A slanting strut holds up a drone's spray boom. It runs from the boom to the airframe, with a ball joint at each end.

- Distance between the ball centres: 564 mm, to be trimmed at assembly so that the boom hangs level.
- Joints: M5 male rod ends, right-hand thread, 33 mm from ball centre to stud tip, the last 20 mm threaded. Each has a jam nut 2.5 mm thick.
- Load: 180 N, as pull or push, when the boom's tip is knocked down or up.
- Propeller blades pass above, so everything between the joints stays within 15 mm of the line through the balls.
- Wet with spray.
- 240 a year.

Push, not pull, sizes a strut this slender. A 6061-T6 tube of 8 mm with a 2 mm wall has a second moment of 188 mm⁴. Over 564 mm between free-turning balls it buckles at about 400 N, a little over twice the load.

The thick wall also saves end fittings. The 4 mm bore is opened to 4.2 mm and tapped M5 directly, which leaves 1.5 mm of wall round the thread. There, 180 N on 30.6 mm² is only 6 MPa.

Sawn to 514 mm, the tube leaves 25 mm from each end to its ball, so 8 mm of each stud is in the thread. The thread is 14 mm deep, so a rod end can go further in to trim the length. With right-hand threads at both ends, that is done before the joint is bolted up, in half turns of 0.4 mm.

The part in build123d (millimetres):

```python
"""Stay."""

from build123d import *

DOWN = (Align.CENTER, Align.CENTER, Align.MAX)
STAY_D = 8
STAY_WALL = 2
STAY_L = 514
STAY_TAP = 14
ROD_END_D = 5


def tube(d, wall, length, holes=()):
    """A tube along z from 0, with cross holes given as (z, diameter, axis)."""
    with BuildPart() as piece:
        with BuildSketch():
            Circle(d / 2)
            Circle(d / 2 - wall, mode=Mode.SUBTRACT)
        extrude(amount=length)
        for z, size, axis in holes:
            with Locations((0, 0, z)):
                Cylinder(size / 2, 2 * d, rotation=(0, 90, 0) if axis == "X" else (90, 0, 0), mode=Mode.SUBTRACT)
    return piece.part


with BuildPart() as stay:
    add(tube(STAY_D, STAY_WALL, STAY_L))
    for end in (Plane.XY.offset(STAY_L), Plane((0, 0, 0), z_dir=(0, 0, -1))):
        with Locations(end):
            Cylinder(ROD_END_D / 2, STAY_TAP, align=DOWN, mode=Mode.SUBTRACT)
            Cylinder(2.1, STAY_TAP + 3, align=DOWN, mode=Mode.SUBTRACT)

result = stay.part
```
